Something must join a push rod to its return spring and limit its travel to 5 mm. It lives in an 18 mm bore at the back of a gripper, 1,000 off per year.

Measure back from the bore's front floor, which is the forward stop and has a 10.5 mm hole for the rod. The rod is 9.92 mm in diameter; its tail ends at 1.5 mm and has an M4 thread, 9 mm deep. The spring is 13 mm outside and 11 mm inside, with 6.3 working coils of 1 mm wire. It rests on a seat at 20 mm and is 17 mm long with the rod fully out, pushing with 11 N, or 15 N when the rod is in. That same seat is the rear stop.

The spring must not go solid or buckle, and the rod must stay square to the holder.

Both stops can be on one turned part, so the spring never takes the end loads. I make it from stainless 303 bar, which turns easily and needs no plating.

The flange is 16 mm across and 3 thick: the seat at 20 less the spring's 17. Its front face lands on the bore's floor. Behind it a 10.5 mm hub goes up the inside of the spring with 0.25 mm a side and keeps it from buckling. The whole part is 15 mm long, so the hub meets the seat after exactly 5 mm, with the spring still 12 mm long. With a closed coil at each end it goes solid at 9.3 mm at most, so at least 2.7 mm is left.

A 10 mm recess, 1.5 deep, takes the rod's tail and squares it. An M4 socket screw clamps it through a 3 mm web. Its head sits inside the hub in a 7.5 mm hole, which leaves a 1.5 mm wall.

The part in CadQuery (millimetres):

```python
"""Spring holder. Origin: the middle of its front face."""

import cadquery as cq

EDGE = 0.3
M4_CLEAR = 4.5
M4_HEAD_ROOM = 7.5
PUSH_STROKE = 5
ROD_D = 10
HOLDER_D, HOLDER_T, HOLDER_HUB_D, HOLDER_SEAT, HOLDER_WEB = 16, 3, 10.5, 1.5, 3
SPRING_FITTED = 17
HOLDER_L = HOLDER_T + SPRING_FITTED - PUSH_STROKE

holder = (
    cq.Workplane("XY")
    .circle(HOLDER_D / 2)
    .extrude(-HOLDER_T)
    .faces("<Z")
    .edges()
    .chamfer(EDGE)
    .faces(">Z")
    .workplane()
    .circle(HOLDER_HUB_D / 2)
    .extrude(-HOLDER_L)
    .faces(">Z")
    .workplane()
    .cboreHole(M4_CLEAR, ROD_D, HOLDER_SEAT)
    .faces("<Z")
    .workplane()
    .hole(M4_HEAD_ROOM, HOLDER_L - HOLDER_SEAT - HOLDER_WEB)
    .faces("<Z or >Z")
    .edges()
    .chamfer(EDGE)
)

result = holder
```
